A cabinet door must stop at 110°, and its hinges must not take the blow. A link does this: one end is pinned to the door, the other slides along the rail you are to design.

Datum: the cabinet's centre line, the frame's front face and the top of the sill. The hinge axis is 504 right and 16 in front. With the door shut, the link's door pin is 254 right and 4 behind. The link is 450 between pins. Its far pin, 6 mm thick with an 11 mm clip below, travels on a line 31 behind the front. The link's underside runs 5.5 above the sill.

The sill's top reaches 20 back, and the right corner post's inner face is at 458 and also reaches 20 back; behind that the post is open. A push of 100 N at the handle, 989 from the hinge, pulls the link with 690 N, forward and to the right. Indoor use, 100 a year.

The slot's right end is the door stop, so its place comes first. At 110° the door pin is 570.7 right and 288.8 in front of the slide line. The far pin is then at 570.7 - √(450² - 288.8²) = 225.6 right, and there it meets the slot's end. With the door shut the pin is 195.2 left. The slot runs 5 mm further, so that the seal, not the slot, decides where the door closes.

The rail is a flat strip of S235, laser cut, 30 wide and 5 thick, which leaves 0.5 mm under the link. The slot is 6.5 wide for the 6 mm pin. At the stop the pin presses with 690 N / (6 x 5 mm) = 23 MPa.

The strip overlaps the sill by 4 mm and is welded there and to the corner post, which its end meets over the same 4 mm. The link pulls forward, toward that weld. The slot's middle lies 11 mm behind the sill's edge, so the clip passes with 5.5 mm to spare. The free end has rounded corners. It is coated with the frame. Powder of 0.06 to 0.1 mm on each flank would narrow a 6.2 mm slot to between 6.0 and 6.08 mm, where the 6 mm pin can bind. The 6.5 mm slot keeps 6.3 to 6.38 mm. Its right end is cut at 228.6 right, 3 mm beyond the pin's middle at the stop.

CAD program (CadQuery, mm):

```python
"""Stay rail. The end of its slot stops the door, so that the hinges are not levered.

x = 0 is the cabinet's centre line, y = 0 the far pin's line, 31 behind the frame's front face, and z = 0 the top of the sill.
"""

import cadquery as cq
from math import cos, radians, sin, sqrt

WIDTH = 1016
HALF = WIDTH / 2
PROFILE = 50
OPENING = HALF - PROFILE
DOOR_W = 1024
DOOR_Y = -24
HINGE_IN = 8
DOOR_SWING = 110
HINGE_X, HINGE_Y = DOOR_W / 2 - HINGE_IN, DOOR_Y + HINGE_IN
STAY = (450, 18, 3)
STAY_AT = (254, 4)
STAY_PIN_D = 6
STAY_SLOT = 6.5  # 6.3 to 6.38 once it is powder coated
STAY_RAIL_X = (-220, OPENING)
STAY_RAIL_Y = 31
STAY_RAIL_W = 30
STAY_PLATE_T = 5
STAY_OVERRUN = 5


def stay_slide(swing):
    """Where the stay's far pin lies in the slot when the door stands open by so much."""
    angle = radians(swing)
    dx, dy = STAY_AT[0] - HINGE_X, STAY_AT[1] - HINGE_Y
    pin_x = HINGE_X + dx * cos(angle) - dy * sin(angle)
    pin_y = HINGE_Y + dx * sin(angle) + dy * cos(angle)
    return pin_x - sqrt(STAY[0] ** 2 - (STAY_RAIL_Y - pin_y) ** 2)


first, last = stay_slide(0) - STAY_OVERRUN, stay_slide(DOOR_SWING) - (STAY_SLOT - STAY_PIN_D) / 2

slot = (
    cq.Workplane("XY")
    .center((first + last) / 2, 0)
    .slot2D(last - first + STAY_SLOT, STAY_SLOT)
    .extrude(STAY_PLATE_T)
)

result = (
    cq.Workplane("XY", origin=(STAY_RAIL_X[0], 0, 0))
    .box(STAY_RAIL_X[1] - STAY_RAIL_X[0], STAY_RAIL_W, STAY_PLATE_T, centered=(False, True, False))
    .edges("|Z and <X")
    .fillet(5)
    .cut(slot)
)
```
